Behind a drone's battery box hangs a small controller case that needs a carrier under the equipment tray. Take as datum the midpoint between two M3 screws on the tray's underside, which stand 66 mm to the left and right. They are driven from below with 5.5 mm heads and also hold the tray's rail clamps. The box's back wall is 28 mm ahead of the datum. The case is 66 mm wide, 36 mm long and 32.4 mm high with its lid screws, and its lid overhangs it to 76.8 x 40 mm; it is taped down with its centre 5 mm ahead of the datum, and its leads enter from above and behind. Case and board weigh roughly 100 g, and landings reach 3 g. The yearly number is 500.

The load is tiny, about 3 N in a hard landing, so the carrier can be one piece of thin sheet. I use 1.5 mm 5052-H32 aluminium, which bends well, cut by laser and folded four times into an open-topped tray 160 mm wide and 35 mm high.

That height leaves about 1 mm over the case's lid screws. The floor is 42 mm long, enough for the 36 mm case, and starts 2 mm behind the battery box. Between the two 20 mm flanges the top stays open for the leads.

The flanges turn inward and their front 22 mm lie against the tray, where the existing clamp screws hold them, so no extra fasteners are needed. The tray ends 10 mm behind the screws, and the other 40 mm of each flange stand out free behind it. Since the floor is below those screws, it has a 9 mm hole under each for head and key. The sides have windows to save mass. The bends have a 1.5 mm inside radius, equal to the sheet.

The part in CadQuery (millimetres):

```python
"""Cradle. Hangs behind the battery box and carries the controller case.
z = 0 at the floor's underside, and +y points backward; the brief's datum is at (0, 90, 35)."""

import cadquery as cq

CLEAR = {2.2: 2.5, 2.5: 2.9, 2.9: 3.2, 3: 3.4}  # clearance hole by screw size
RAIL_X = 77.5
RAIL_Z = 357
CLAMP_HALF = 8.5
PINCH_X = 11.5
TRAY_CLAMP_YS = [-54, 90]
TRAY_T = 1.5
TRAY_Z = RAIL_Z - CLAMP_HALF - TRAY_T
CRADLE_HALF, CRADLE_Z, CRADLE_T, CRADLE_FLANGE, CRADLE_FLOOR, CRADLE_TOP = 80, 312, 1.5, 20, (64, 106), (78, 140)
CRADLE_H = TRAY_Z - CRADLE_Z
CRADLE_WINDOW, CRADLE_WINDOW_R, ACCESS_D = [(74, 9.5), (105, 9.5), (123, 25), (82, 25)], 3, 9

TRAY_SCREWS = [(side * (RAIL_X - PINCH_X), y) for y in TRAY_CLAMP_YS for side in (1, -1)]
CRADLE_BEND = 2 * CRADLE_T
CRADLE_SIDE = [(CRADLE_FLOOR[0], 0), (CRADLE_FLOOR[1], 0), (CRADLE_FLOOR[1], CRADLE_BEND + 1), (CRADLE_TOP[1], CRADLE_H - CRADLE_BEND - 1), (CRADLE_TOP[1], CRADLE_H),
               (CRADLE_TOP[0], CRADLE_H), (CRADLE_TOP[0], CRADLE_H - CRADLE_BEND - 1), (CRADLE_FLOOR[0], CRADLE_BEND + 1)]

inside = (
    cq.Workplane("XZ", origin=(0, 0, CRADLE_H / 2))
    .rect(2 * (CRADLE_HALF - CRADLE_T), CRADLE_H - 2 * CRADLE_T)
    .extrude(-CRADLE_TOP[1])
    .edges("|Y")
    .fillet(CRADLE_T)
)
opening = (
    cq.Workplane("XZ", origin=(0, 0, CRADLE_H))
    .rect(2 * (CRADLE_HALF - CRADLE_FLANGE), 10)
    .extrude(-CRADLE_TOP[1])
)
side = cq.Workplane("YZ").polyline(CRADLE_SIDE).close().extrude(CRADLE_HALF, both=True)
window = (
    cq.Workplane("YZ")
    .polyline(CRADLE_WINDOW)
    .close()
    .extrude(CRADLE_HALF, both=True)
    .edges("|X")
    .fillet(CRADLE_WINDOW_R)
)
screws = cq.Workplane("XY").pushPoints(TRAY_SCREWS[2:]).circle(CLEAR[3] / 2).extrude(CRADLE_H)
access = cq.Workplane("XY").pushPoints(TRAY_SCREWS[2:]).circle(ACCESS_D / 2).extrude(CRADLE_T)

result = (
    cq.Workplane("XZ", origin=(0, 0, CRADLE_H / 2))
    .rect(2 * CRADLE_HALF, CRADLE_H)
    .extrude(-CRADLE_TOP[1])
    .edges("|Y")
    .fillet(CRADLE_BEND)
    .cut(inside)
    .cut(opening)
    .intersect(side)
    .cut(window)
    .cut(screws)
    .cut(access)
)
```
